A drive tray slides in a bay that is wider than itself. Springs on its left rail must push it against the right wall and earth it. Positions are in mm along the rail from the spring's crest, front negative.

- Pocket in the rail: 0.8 deep, 4.4 high, from −16.8 to 14.4.
- The bay's wall stands 2.4 above the pocket's floor.
- Steel tabs, 2.4 wide, fold over the spring at −14.3 and 13.0. They leave 0.2 under the front tab and 0.1 under the rear.
- At the rear tab a recess 2.8 long reaches 3.4 below the rail's middle.
- Force: about 1 N each. The tray slides in rear end first and comes out again, so both slopes must ride over the bay's edge.
- 1,000,000 a year, two per tray.

At 1 N and a few millimetres of room, a bowed leaf does the job. It is hard 301 stainless strip, 0.1 mm thick and 4 mm wide, cut in a progressive die and bowed on a multi-slide.

Free, the crest stands 3.8 mm above the pocket's floor. The wall presses it to 2.4, a stroke of 1.4 mm. Over the 22.4 mm span that gives between 0.4 N with hinged feet and 1.5 N with clamped ones. The true force lies between and is to be tested.

Both sides slope at 31° into a crest of 18 mm radius, so the leaf rides over the bay's edge in either direction.

A pressed bow grows longer, so only one end is fixed. The rear foot has an ear 0.7 mm deep that drops into the recess and keys it. The front foot is 1.3 mm longer and slides under its tab, where the gap is 0.2 mm.

CAD program (FreeCAD, mm):

```python
"""Side spring."""

from math import cos, radians, sin, tan
import FreeCAD as App
import Part
from FreeCAD import Vector

tab_w = 2.4
leaf_t = 0.1
leaf_w = 4
leaf_r = 1
leaf_ear = 0.7
leaf_slide = 1.3
bow_half = 11.2
bow_r = 18
bow_angle = 31
bow_foot = 3
bow_ends = -bow_half - bow_foot - leaf_slide, bow_half + bow_foot        # the front foot slides under its tab


def bend(centre, r, angles):
    """Start, middle and end of an arc, from its centre, radius and angles."""
    a, b = angles
    return [Vector(centre[0] + r * cos(radians(v)), centre[1] + r * sin(radians(v)), -leaf_w / 2) for v in (a, (a + b) / 2, b)]


t = leaf_t
crest_r = bow_r
heel = bow_ends[1]

# centres of the three bends
foot_x = -leaf_r - t / 2
foot_y = bow_half + (leaf_r + t / 2) * tan(radians(bow_angle / 2))
crest_x = -bow_half * tan(radians(bow_angle)) + (crest_r + t / 2) / cos(radians(bow_angle))

# the side towards +x, from front to heel
front_out = bend((foot_x, -foot_y), leaf_r + t, (0, bow_angle))
crest_in = bend((crest_x, 0), crest_r, (180 + bow_angle, 180 - bow_angle))
heel_out = bend((foot_x, foot_y), leaf_r + t, (-bow_angle, 0))

# the side towards -x, from heel to front
heel_in = bend((foot_x, foot_y), leaf_r, (0, -bow_angle))
crest_out = bend((crest_x, 0), crest_r + t, (180 - bow_angle, 180 + bow_angle))
front_in = bend((foot_x, -foot_y), leaf_r, (bow_angle, 0))

# corners and bends in order, joined by straight lines
outline = [
    [Vector(t / 2, bow_ends[0], -leaf_w / 2)],
    front_out,
    crest_in,
    heel_out,
    [Vector(t / 2, heel, -leaf_w / 2)],
    [Vector(-t / 2, heel, -leaf_w / 2)],
    heel_in,
    crest_out,
    front_in,
    [Vector(-t / 2, bow_ends[0], -leaf_w / 2)],
]
edges = []
for points, following in zip(outline, outline[1:] + outline[:1]):
    if len(points) == 3:
        edges.append(Part.Arc(*points).toShape())
    edges.append(Part.LineSegment(points[-1], following[0]).toShape())

spring = Part.Face(Part.Wire(edges)).extrude(Vector(0, 0, leaf_w))

tab = Part.makeBox(t, tab_w, leaf_w / 2 + leaf_ear, Vector(-t / 2, heel - tab_w, -leaf_w / 2 - leaf_ear))

result = spring.fuse(tab).removeSplitter()
Part.show(result)
```
